In a cable disc brake for bicycles, three 3.97 mm balls roll between a turning cam and this fixed ring, and so push the cam away by 1.25 mm in 36° of its swing. The ring lies in an aluminium bore 22 mm across. Measured from the bore's floor, the balls' centres rest at 3.5 mm, on an 8 mm radius, and a ball cage starts at 3.35 mm. Seen from the open side, the balls roll 18° clockwise. The floor is 1.7 mm thick, with a spring behind it, and has three through-holes, 2.1 mm across, at 9.8 mm radius, each 49.5° anticlockwise of a resting ball. The cam's shaft passes through the middle and is 10.3 mm across at its root. Hard braking puts 3,000 N on the balls together and 6 N m on the ring. It runs in grease; 200,000 a year.

Each ball presses with 1,000 N on a small spot, so the ring is case-hardened 16MnCr5. Metal injection moulding forms the three sloping tracks and the pegs in one pull, with no undercut; phosphate holds the grease.

The cam's own tracks give half of the lift, so these climb 0.63 mm in the balls' 18°. That is a slope of 14° at 8 mm radius. They run on to 21°, so a ball never meets the far end. Their groove is 4.08 mm across, slightly more than the ball.

The ring is 3.2 mm thick, just under the cage, and leaves 1.5 mm of steel beneath the deepest track. Three 2 mm pegs, midway between the tracks, take the torque: 6,000 / (3 × 9.8) = 204 N each, or 65 MPa in shear. They are 1.5 mm long, so they don't stand out of the floor toward the spring. An 11 mm hole clears the shaft.

The part in CadQuery (millimetres):

```python
"""Fixed ramp. z = 0 lies 13.5 mm above the bore's floor, and z points out of the bore's open side."""

import math
import cadquery as cq

BALL_Z = -10
BALL_START = 39
TRACK_D, TRACK_LIFT, TRACK_R, TRACK_SLOPE, SWING = 4.08, 0.04, 8, 14, 36
TRACK_ARC = SWING / 2 + 3  # the cam's swing ends before the balls reach the tracks' ends
LEAD = math.tau * TRACK_R * math.tan(math.radians(TRACK_SLOPE))
BORE_D, BORE_END = 22, -13.5
RAMP_FACE, RAMP_HOLE, RAMP_PLAY = -10.3, 11, 0.08
PEG_D = 2
PEG_L = 1.5
PEG_R = 9.8
PEG_START = BALL_START - TRACK_ARC / 2 + 60


def turned(corners):
    """A body of revolution about z, from corners (r, z)."""
    return cq.Workplane("XZ").polyline(corners).close().revolve(360, (0, 0, 0), (0, 1, 0))


def tracks():
    """The room that the balls sweep in the fixed ramp."""
    places = [
        cq.Vector(
            TRACK_R * math.cos(math.radians(a)),
            -TRACK_R * math.sin(math.radians(a)),
            BALL_Z + TRACK_LIFT + LEAD * a / 360,
        )
        for a in (0, TRACK_ARC / 2, TRACK_ARC)
    ]
    path = cq.Edge.makeThreePointArc(*places)
    start = cq.Plane(origin=places[0], normal=path.tangentAt(0))
    track = cq.Workplane(start).circle(TRACK_D / 2).sweep(path)
    for end, out in ((0, -1), (1, 1)):
        track = track.union(
            cq.Workplane(
                obj=cq.Solid.makeSphere(
                    TRACK_D / 2, path.positionAt(end), path.tangentAt(end) * out, 0, 90, 360
                )
            )
        )
    return [track.rotate((0, 0, 0), (0, 0, 1), BALL_START + 120 * k) for k in range(3)]


ramp = turned([
    (RAMP_HOLE / 2 + 0.05, RAMP_FACE),
    (BORE_D / 2 - RAMP_PLAY, RAMP_FACE),
    (BORE_D / 2 - RAMP_PLAY - 0.03, BORE_END),
    (RAMP_HOLE / 2, BORE_END),
])

peg = cq.Solid.makeCone(PEG_D / 2, PEG_D / 2 - 0.02, PEG_L, dir=cq.Vector(0, 0, -1))
pegs = (
    cq.Workplane("XY", origin=(0, 0, BORE_END))
    .polarArray(PEG_R, PEG_START, 360, 3)
    .eachpoint(lambda loc: peg.moved(loc), useLocalCoordinates=True)
)
ramp = ramp.union(pegs)

for track in tracks():
    ramp = ramp.cut(track)

result = ramp
```
